A linear actuator turns each steered wheel of a robot about an upright 10 mm kingpin, and this lever passes its force to the wheel's fork. All positions are from the kingpin's axis. The fork's leg, a 25 × 25 × 4 steel angle, has one inner face 25 mm outboard and the other 11 mm ahead. The actuator's stud has an M8 shank with a nut and stands 58 mm behind. A stone against the wheel puts up to 1,560 N on it, across the lever and 16.5 mm above the lever's top face. That top face also bears upward on a bush flange 18 mm across, with 960 N in a rut. Left and right sides are mirrored. The part works outdoors in mud. We need 40 a year, two per robot.

The lever is bent by the actuator and also twisted, because the rod pushes above it. I laser-cut it from 8 mm S235, which welds to the leg.

The arm is 22 mm wide. Where it leaves the leg's side, 47 mm from the stud, bending is 1,560 × 47 / (8 × 22² / 6) = 114 MPa. The rod acts 20.5 mm above mid-thickness, a twist of 32 N m and about 87 MPa of shear. Even at one point together they make √(114² + 3 × 87²) = 189 MPa, below the 235 MPa yield. In 5 mm plate the shear alone would pass its limit.

The same 22 mm covers the 18 mm bush flange and lets one edge lie along the leg's inner face. The heel meets the other face, and the corner between the two has a 4 mm chamfer: a rolled angle of this size has a 3.5 mm radius in its root, which would hold a part with a 1.5 mm chamfer about 0.4 mm off both faces.

The kingpin hole is reamed to 10 mm; the stud's is 8.5 mm. The part is flat, so turned over it serves the other side.

The part in build123d (millimetres):

```python
"""Steering arm."""

from functools import cache
from build123d import *

CLEAR = {3: 3.4, 4: 4.5, 5: 5.5, 6: 6.6, 8: 8.5}  # clearance holes; tapped holes stand at the thread's size
DROPOUT = 50
LEG_T = 4
PLATE = 5
LEG_Y = 15
KING_OFFSET = 84
KING_D = 10
STEER_ARM = 58
STEER_T = 8
ROOT_CHAMFER = 4  # clears the radius of 3.5 in the root of the leg's angle
CUT = Mode.SUBTRACT


def rounds(points, d):
    """Round holes in the sketch that is being built."""
    with Locations(*points):
        Circle(d / 2, mode=CUT)


def kingpin_lug(t, arm):
    heel, half = DROPOUT + PLATE + LEG_T - KING_OFFSET, LEG_Y - LEG_T
    with BuildPart() as lug:
        with BuildSketch():
            Circle(half)
            Polygon((heel + ROOT_CHAMFER, -half), (0, -half), (0, half), (heel, half), (heel, ROOT_CHAMFER - half), align=None)
            if arm:
                with Locations((0, STEER_ARM / 2)):
                    SlotCenterToCenter(STEER_ARM, 2 * half, rotation=90)
                rounds([(0, STEER_ARM)], CLEAR[8])
            rounds([(0, 0)], KING_D)
        extrude(amount=t)
    return lug.part


@cache
def make_steering_arm():
    return kingpin_lug(STEER_T, True)


result = make_steering_arm()
```
